Inside a robot's elbow, a small motor turns a hollow reducer by a toothed belt. We need the wheel on the reducer.

- Belt: HTD, 3 mm pitch, 6 mm wide, 150 mm long. The motor's wheel has 24 teeth and a flange on the side away from the reducer; the centres are 32.8 mm apart.
- The reducer's input must run at three quarters of the motor's speed.
- Reducer hub: a spigot 15 mm in diameter and 3 mm long, and four M2 threads on a 21 mm circle. The screws are 8 mm long and should enter by 3 mm.
- A 12 mm cable tube passes through on the axis and must not be touched.
- Room: 36 mm in diameter and 9.5 mm from the hub's face.
- The belt has to go on with this wheel already in place.
- Peak torque here is 0.7 N m. 300 a year.

Three quarters of the speed from 24 teeth means 32 teeth, which is 29.8 mm over the tips. The wheel is 8 mm wide, so the 6 mm belt has 0.3 mm to spare beside the flange and 1 mm at the open side.

It has one flange, 32.8 mm across and 0.7 mm thick, on the reducer's side. The other side is open, so the belt can be led on over it. The motor's wheel guards the opposite edge.

The blank is turned from 6061-T6 and the tooth gaps are milled. A 15 mm bore centres it on the spigot and clears the cable tube.

The screw heads lie in 4.3 mm counterbores, 3 mm deep. Space is tight: 1 mm of metal remains between a counterbore and the tooth roots, and 0.85 mm toward the bore.

Four M2 screws at about 700 N each hold 4 x 700 x 0.15 x 0.0105 = 4.4 N m by friction, six times the peak.

The model, in build123d:

```python
"""J4 pulley."""

import math
from dataclasses import dataclass, replace
from functools import cache
from itertools import count
from build123d import *

X = Vector(1, 0, 0)
Z = Vector(0, 0, 1)
CUT = Mode.SUBTRACT
PITCH = {1.6: 0.35, 2: 0.4, 2.5: 0.45, 3: 0.5, 4: 0.7, 5: 0.8, 8: 1.25, 16: 1.5, 20: 1.5, 25: 1.5}
CLEARANCE = {1.6: 1.8, 2: 2.4, 2.5: 2.9, 3: 3.4, 4: 4.5, 5: 5.5, 8: 9}
CAP_HEAD = {1.6: (3, 1.5), 2: (3.8, 1.5), 2.5: (4.5, 2), 3: (5.5, 2.5), 4: (7, 3), 5: (8.5, 4), 8: (13, 6)}   # across, key
BUTTON_HEAD = {2.5: (4.7, 1.4), 3: (5.7, 1.65), 4: (7.6, 2.2)}                                              # across, high
COUNTERBORE = {2: 4.3, 2.5: 5, 3: 6, 4: 8, 5: 9.5, 8: 14}
SUNK_HEAD = 2.24                       # ISO 10642: head over thread
LIGHT_PRESS = 0.02
DOWEL = (3, 8)


def polar(r, angle):
    return r * math.cos(math.radians(angle)), r * math.sin(math.radians(angle))


def ring(circle, count, z=0, start=0):
    """Points evenly spaced on a circle about z."""
    return [Vector(*polar(circle / 2, start + 360 * k / count), z) for k in range(count)]


def point(frame, *p):
    return (frame * Pos(*p)).position


def way(frame, direction):
    return point(frame, direction) - frame.position


def facing(at, direction, x=None):
    return Plane(at, x_dir=x, z_dir=direction).location


def turn(outline, at=Location(), mode=Mode.ADD, lead=0.0, blend=0.0):
    """Revolves corners (diameter, z) about z; lead chamfers the square outside corners, blend rounds all."""
    line = [Vector(d / 2, z) for d, z in outline]
    sense = sum(a.cross(b).Z for a, b in zip(line, line[1:] + line[:1]))
    points = []
    for a, p, b in zip(line[-1:] + line, line, line[1:] + line[:1]):
        u, v = a - p, b - p
        square = lead and p.X > 0 and abs(u.dot(v)) < 1e-9 and v.cross(u).Z * sense > 0 and min(u.length, v.length) > 2.6 * lead
        points += [p + u.normalized() * lead, p + v.normalized() * lead] if square else [p]
    with BuildSketch(Plane.XZ) as half:
        Polygon(*points, align=None)
        if blend:
            fillet([v for v in half.vertices() if v.X > 0], blend)
    revolve(at * half.sketch, Axis(at.position, way(at, Z)), mode=mode)


def upright(sketch, z0, z1, mode=Mode.ADD):
    """Extrudes an (x, y) sketch."""
    extrude(Pos(0, 0, z0) * sketch, abs(z1 - z0), dir=Z * (z1 - z0), mode=mode)


@dataclass(frozen=True)
class Holes:
    """Like holes: their mouths, and the way out of them. kind: drill, spot (flat floor), tap, ream, seat (bored H7) or mill."""
    d: float
    depth: float
    at: list
    out: Vector
    kind: str = "drill"
    through: bool = True
    head: tuple = ()       # counterbore: diameter, depth
    sink: float = 0        # countersink, or lead-in: diameter

    def placed(self, frame):
        return replace(self, at=[point(frame, p) for p in self.at], out=way(frame, self.out))

    @property
    def core(self):
        return round(self.d - PITCH[self.d], 1) if self.kind == "tap" else self.d

    @property
    def drilled(self):
        return self.depth + (2 * PITCH[self.d] if self.kind == "tap" and not self.through else 0)

    def threads(self):
        return [{"male": False, "d": self.d, "pitch": PITCH[self.d], "from": list(p), "to": list(p - self.out * self.depth)} for p in self.at]


def drill(*groups):
    cutters = []
    for h in groups:
        top = -h.head[1] if h.head else 0
        mouth = [(h.head[0], 0), (h.head[0], top)] if h.head else []
        mouth += [(h.sink, top), (h.d, top - (h.sink - h.d) / 2)] if h.sink else [(h.d, top)]
        floor = [(h.d, -h.depth)] + ([(h.core, -h.depth), (h.core, -h.drilled)] if h.drilled > h.depth else [])
        section = Face(Wire.make_polygon([(d / 2, 0, z) for d, z in [(0, 0), *mouth, *floor, (0, -h.drilled)]]))
        cutters += [facing(p, h.out) * Solid.revolve(section, 360, Axis.Z) for p in h.at]
    add(cutters, mode=CUT)


@dataclass(frozen=True)
class Screws:
    """Like screws: where their heads bear, and the thickness that they clamp."""
    m: float
    length: float
    grip: float
    at: list
    out: Vector
    norm: str = "ISO4762"

    def placed(self, frame):
        return replace(self, at=[point(frame, p) for p in self.at], out=way(frame, self.out))

    def clear(self, sunk=0, wide=0, skip=0):
        """The holes in what is clamped: counterbored by sunk, or starting skip under the head."""
        head = (wide or COUNTERBORE[self.m], sunk) if sunk else ()
        sink = SUNK_HEAD * self.m if self.norm == "ISO10642" else 0
        return Holes(CLEARANCE[self.m], self.grip + sunk - skip, [p + self.out * (sunk - skip) for p in self.at], self.out, head=head, sink=sink)

    def tapped(self, through=0):
        depth = through or round(self.length - self.grip + 1.5 * PITCH[self.m] + 0.15, 1)
        return Holes(self.m, depth, [p - self.out * self.grip for p in self.at], self.out, "tap", bool(through))

    def fitted(self, *frames):
        return [frame * facing(p, self.out) * make_screw(self.norm, self.m, self.length) for frame in frames for p in self.at]

    @property
    def bought(self):
        return f"{self.norm} M{self.m}x{self.length}"


@cache
def make_screw(norm, m, length):
    shank = [(0, -length), (0.78 * m, -length), (m, 0.11 * m - length)]
    head, key = CAP_HEAD[m]
    with BuildPart() as p:
        if norm == "ISO4762":
            top = m
            turn([*shank, (m, 0), (head, 0), (head, 0.9 * m), (0.91 * head, m), (0, m)])
        elif norm == "ISO7380":
            (head, top), key = BUTTON_HEAD[m], 0.62 * m
            turn([*shank, (m, 0), (head, 0), (head, 0.15 * top), (0.8 * head, 0.68 * top), (0.45 * head, top), (0, top)])
        elif norm == "ISO10642":
            top, key = 0, 0.62 * m
            turn([*shank, (m, (1 - SUNK_HEAD) * m / 2), (SUNK_HEAD * m, 0), (0, 0)])
        else:
            top, key = 0, 0.5 * m
            turn([*shank, (m, 0), (0, 0)])
        with BuildSketch(Plane.XY.offset(top)):
            RegularPolygon(key / 2, 6, major_radius=False)
        extrude(amount=-0.45 * m, mode=CUT)
    return p.part


def dowel_seats(d, depth, at, out, through=False):
    return Holes(d - LIGHT_PRESS, depth, [Vector(p) for p in at], out, "ream", through)


def flatted(d, flat):
    """A round with a flat toward +x."""
    with BuildSketch() as s:
        Circle(d / 2)
        with Locations((d - flat, 0)):
            Rectangle(d, d, mode=CUT)
    return s.sketch


@dataclass(frozen=True)
class Reducer:
    """A flat housed unit with its crossed roller bearing and seals. z = 0 is the output face; the body lies below."""
    size: int
    ratio: int
    length: float
    body: float
    flange: tuple          # diameter, from the output face, thickness
    bolts: tuple           # circle, count, thread, length
    output: tuple          # diameter, how far it stands out, pilot bore
    drive: tuple           # circle, angles, thread
    hub: tuple             # diameter, bore, how far it stands out, spigot
    hub_bolts: tuple       # circle, count, thread
    grams: int
    dowel_angle: float = 0
    bearings: tuple = ()   # of a belt-driven unit's input shaft: the front one, the rear one
    front_at: float = 0    # the front one's face
    tail: float = 0        # how far the housing runs on behind the gear
    seam: float = 0        # of the seal's cover, where the unit is in sight

    def flange_screws(self, from_back=False, sunk=0):
        (circle, count, m, length), (_, at, t) = self.bolts, self.flange
        return Screws(m, length, t - sunk, ring(circle, count, -at - t if from_back else -at - sunk), -Z if from_back else Z)

    def output_screws(self, length, grip):
        circle, angles, m = self.drive
        return Screws(m, length, grip, [Vector(*polar(circle / 2, a), grip) for a in angles], Z)

    def hub_screws(self, length, grip):
        circle, count, m = self.hub_bolts
        return Screws(m, length, grip, ring(circle, count, -self.hub_face - grip, 45), -Z)

    @property
    def hub_face(self):
        return self.length + self.hub[2]

    @property
    def gear(self):
        return self.length - self.tail

    @property
    def race(self):
        return max(0.36 * self.gear, 6.5)

    @property
    def dowel(self):
        return Vector(*polar(self.drive[0] / 2, self.dowel_angle))

    def dowel_seat(self, frame, through=0):
        """In the link that the output carries. The dowel is pressed into the bare link and slips into the output, so no press force passes through the unit's bearings."""
        return dowel_seats(DOWEL[0], through or DOWEL[1] / 2, [self.dowel], -Z, bool(through)).placed(frame)

    @property
    def bought(self):
        return f"strain wave reducer size {self.size}, {self.ratio}:1, flat unit with crossed roller bearing" + " and input shaft in two ball bearings" * bool(self.bearings)


J4_REDUCER = Reducer(14, 80, 29, 44, (58, 5, 9), (50, 6, 3, 12), (34, 2, 14), (25, (30, 90, 150, 210, 270, 330), 3), (25, 13, 1, 15), (21, 4, 2), 330,
                     bearings=((17, 23, 4), (25, 32, 4)), front_at=-9, tail=4)
BELT_PITCH = 3
BELT_W = 6
GROOVE_D = 2
GROOVE_DEPTH = 1.2


@dataclass(frozen=True)
class Pulley:
    """Stands on its flange. The two pulleys of a belt have their flanges on opposite sides of it."""
    teeth: int
    bore: float
    width: float
    flange: float
    screws: Screws
    flat: float = 0        # of a motor pulley's bore

    d = property(lambda w: round(w.teeth * BELT_PITCH / math.pi - 0.76, 2))
    belt_from = property(lambda w: (w.width - BELT_W) / 2)

    def holes(self):
        s = self.screws
        if s.norm == "ISO4026":
            return {"Set screw": Holes(s.m, (self.d - self.bore) / 2 + self.flat, [Vector(self.d / 2, 0, s.at[0].Z)], X, "tap")}
        return {"Hub screws": s.clear(self.width - s.grip)}


def on_hub(r):
    """The place of the pulley on a reducer's input."""
    return Pos(0, 0, -r.hub_face) * Rot(180, 0, 0)


def hub_pulley(teeth, r, width, flange, screws):
    return Pulley(teeth, r.hub[3], width, flange, screws.placed(on_hub(r).inverse()))


J4_HUB_SCREWS = J4_REDUCER.hub_screws(8, 5)
J4_PULLEY = hub_pulley(32, J4_REDUCER, 8, 0.7, J4_HUB_SCREWS)
w = J4_PULLEY

with BuildPart() as p:
    bore = 0 if w.flat else w.bore
    turn([(bore, 0), (w.d + 3, 0), (w.d + 3, w.flange), (w.d, w.flange), (w.d, w.width), (bore, w.width)], lead=0.3)
    if w.flat:
        upright(flatted(w.bore, w.flat), 0, w.width, CUT)
    with BuildSketch(Plane.XY.offset(w.flange)):
        with PolarLocations(w.d / 2 - GROOVE_DEPTH + 2, w.teeth):
            SlotOverall(4, GROOVE_D)
    extrude(amount=w.width, mode=CUT)
    drill(*w.holes().values())

result = p.part
```
